- Holds the cold dishes of a cryopump's second-stage array apart, and carries their heat from one to the next.
- Eight dishes, each 0.76 mm thick, stand behind a cap on a 16 mm pitch. Each gap has four spacers, threaded on M4 stainless rods 47 mm from the pump's axis.
- Nuts on the rods clamp the stack. Both ends of a spacer bear on flat, nickel-plated copper.
- The refrigerator cools only the cap, and the rods conduct almost nothing.
- Room: the dishes' centre holes end at 40 mm radius, and charcoal starts at 54 mm.
- High vacuum, near 15 K in use and up to 80 °C while the pump is emptied. No zinc, paint or grease.
- 16,000 a year.

The length is the pitch less one dish: 16 − 0.76 = 15.24 mm.

All the heat of the farther dishes has to cross these spacers, so they are OFHC copper. Near 15 K stainless steel conducts less than a hundredth as well. An outside of 9.525 mm and a bore of 4.3 mm leave 57 mm² of copper, or 227 mm² for the four in a gap. At that diameter the spacer stays 2.2 mm clear of both the charcoal and the edge of the dish's hole. The bore slides over the M4 rod.

The ends are where heat is most easily held up. I gild the part, because gold is soft and grows no oxide, so the clamped faces keep good contact.

At 16,000 a year it should need few cuts. The outside is that of 3/8 inch rod and is left as it comes. The lathe only faces, drills and parts off.

The model, in OpenSCAD:

```openscad
// Array spacer.

$fn = 96;

eps = 0.01;

ARRAY_T = 0.76;
TIER_PITCH = 16;
SPACER = [4.3, 9.525, TIER_PITCH - ARRAY_T];  // bore, outside, length

module sleeve(bore, outside, length) {
    difference() {
        cylinder(d = outside, h = length);
        translate([0, 0, -eps])
            cylinder(d = bore, h = length + 2 * eps);
    }
}

sleeve(SPACER[0], SPACER[1], SPACER[2]);
```
